Operators watch the plasma through an opening in a vacuum chamber's wall, 90 x 30 with corners of radius 12 and 40 deep, and this part closes it against room air at 0.101 MPa. From the opening's centre and the wall's outer face, an O-ring of cord 3 lies in a groove 4 wide whose middle line is 100 x 40 with corners of radius 17, and a frame surrounds the part with a pocket of 112.8 x 52.8, corners 23.4. Between the wall and the next layer in the frame there is 7.6, shared with a soft pad; the chamber side meets fluorine and oxygen plasma, and 30 are needed a year.

This is a window that must stay clear while it carries air pressure. It is a flat piece of polished quartz plate with ground edges; the seal's groove is in the wall, so it needs none of its own. Fluorine will cloud quartz in time; the 40 deep opening keeps it back from the plasma, and a plain plate is easy to replace.

The outline is 112 x 52 with corners of radius 23. That is 6 beyond the seal's middle line all round, so the glass covers the groove and bears on 4 of wall outside it. The pocket leaves 0.4 on each side, which keeps metal from pinching the edge.

At 6 thick it leaves 1.6 for the pad. Taken as a long strip held at the seal, 40 apart, it sees 0.75 x 0.101 x (40/6)² = 3.4 MPa. Quartz breaks at some 50 MPa, and the margin allows for scratches.

The model, in FreeCAD:

```python
"""Viewport pane."""

import FreeCAD as App
import Part
from FreeCAD import Vector

VIEW_PANE = (112, 52, 23)
PANE_T = 6

length, width, r = VIEW_PANE
pane = Part.makeBox(length, width, PANE_T, Vector(-length / 2, -width / 2, 0))
pane = pane.makeFillet(r, [e for e in pane.Edges if e.BoundBox.ZLength > PANE_T / 2])

result = pane
Part.show(result)
```
